This plate carries two lifting cylinders and two deck guides over a cart's axle. Datum: its centre, x across the cart, y toward the cart's middle.

It lies on two beams on edge, each 25 thick, with faces at y 80 and 105 on either side. Side walls stand at x ±527.

- Cylinders at x ±365: 100 barrel hanging through, 110 x 170 flange on top, M12 screws at ±35 and ±68 from its centre, reaching 15 below the flange. Each presses down with up to 106 kN.
- Guides at x ±230: 90 body passing through, which must be able to shift 2 any way before it is tightened; four M10 screws on a 120 circle, at 45 degrees.
- A sensor, M18 x 1, at (75, 0).
- Blocks 70 x 25 on which the deck rests, at (±385, -117.5). Each takes up to 109 kN.

Wet surroundings. 40 a year.

The hardest load isn't the cylinders, whose flanges reach over both beams, but the rest blocks. They stand just outside a beam, so the plate's edge bends: 109 kN x 12.5 mm = 1.4 kN m. Spread over 95 of width, a 20 plate sees 215 MPa. A 16 plate would see 336, hardly under the yield of S355, so it is 20 mm S355.

The outline is 1,000 x 270. That reaches 5 beyond the blocks and leaves 27 to each side wall for welding.

It is laser-cut with 102 holes for the barrels and 94 for the guides, which gives the guides their 2 of float. Between the two holes 37 of plate remains.

All screws thread straight into the plate, so only the sensor's lock nut sits underneath between the beams. The threads are drilled and tapped after welding, so that heat can't pull the pattern out of place.

CAD program (build123d, mm):

```python
"""Seat plate."""

import math
from functools import cache
from build123d import *

PLATE_T = 20
APRON_HALF = 610
RAIL_W = 150
RAIL_X = (RAIL_W / 2, APRON_HALF - RAIL_W / 2)
CYLINDER_X = 365
CYLINDER_D = 100
CYLINDER_BOLTS = [(x, y) for x in (-35, 35) for y in (-68, 68)]
GUIDE_X = 230
GUIDE_D = 90
GUIDE_PCD = 120
GUIDE_FLOAT = 2
SWITCH_D = 18
CUT, BOTH = Mode.SUBTRACT, (1, -1)


def ring(pcd, count, start=0):
    return [(pcd / 2 * math.cos(a), pcd / 2 * math.sin(a)) for a in (math.radians(start + 360 * k / count) for k in range(count))]


def moved(points, dx, dy):
    return [(x + dx, y + dy) for x, y in points]


def pierce(points, d):
    with Locations(*points):
        Circle(d / 2, mode=CUT)


SEAT_CYLINDER_HOLES = [p for side in BOTH for p in moved(CYLINDER_BOLTS, side * CYLINDER_X, 0)]
SEAT_GUIDE_HOLES = [p for side in BOTH for p in moved(ring(GUIDE_PCD, 4, 45), side * GUIDE_X, 0)]
SEAT_SWITCH = (RAIL_X[0], 0)


@cache
def make_seat_plate():
    with BuildPart() as p:
        with BuildSketch():
            RectangleRounded(1000, 270, 15)
            pierce([(side * CYLINDER_X, 0) for side in BOTH], CYLINDER_D + 2)
            pierce([(side * GUIDE_X, 0) for side in BOTH], GUIDE_D + 2 * GUIDE_FLOAT)
            pierce(SEAT_CYLINDER_HOLES, 12)  # M12
            pierce(SEAT_GUIDE_HOLES, 10)  # M10
            pierce([SEAT_SWITCH], SWITCH_D)  # M18 x 1
        extrude(amount=PLATE_T)
    return p.part


result = make_seat_plate()
```
